Two inductive switches, 5 mm in diameter with a 1.5 mm range, report whether a pneumatic piston rod is at either end of its 35 mm travel. The rod needs a target for them. It sits on the rod's M10 stud, clamped between the rod's 16 mm shoulder and a rod end 19 mm wide and 16 mm high, and passes on the rod's 1.2 kN thrust. Measured from the rod's axis, the switch faces are 12.75 mm above. The channel it runs in is 20.4 mm wide and reaches 11 mm down and 13 mm up. The switches can be shifted along the rod to set their trip points. Make 200 a year; the space is greased and closed.

An inductive switch reads steel best, so the target is mild steel S235, milled and blackened. Its top stands 12 mm above the axis and passes the switches at 0.75 mm, half their range.

Along the rod it is 6 mm thick, slightly more than a switch's 5 mm face. The front edge trips one switch and the rear edge the other, so a single block serves both ends.

The width of 19 mm matches the rod end and leaves 0.7 mm each side in the channel, so the block can't turn far from under the switches. Below the axis it stops at 8 mm, level with the rod end. A plain 10.2 mm hole slips over the stud, and the joint's own clamping holds it. The corners have 2 mm radii.

The model, in CadQuery:

```python
"""Trip cam. Along z from the rod's shoulder; its +y face passes the switches."""

import cadquery as cq

ROD_END_W = 19
ROD_END_R = 8
CAM_L, CAM_H, CAM_R = 6, 12, 2  # its front edge (z = CAM_L) trips the switch for the rod run out, its rear edge (z = 0) the one for the rod drawn back
ROD_STUD = 10

cam = (
    cq.Workplane("XY")
    .center(0, (CAM_H - ROD_END_R) / 2)
    .rect(ROD_END_W, CAM_H + ROD_END_R)
    .extrude(CAM_L)
    .edges("|Z")
    .fillet(CAM_R)
    .faces(">Z")
    .workplane(origin=(0, 0, CAM_L))
    .hole(ROD_STUD + 0.2)
)

result = cam
```
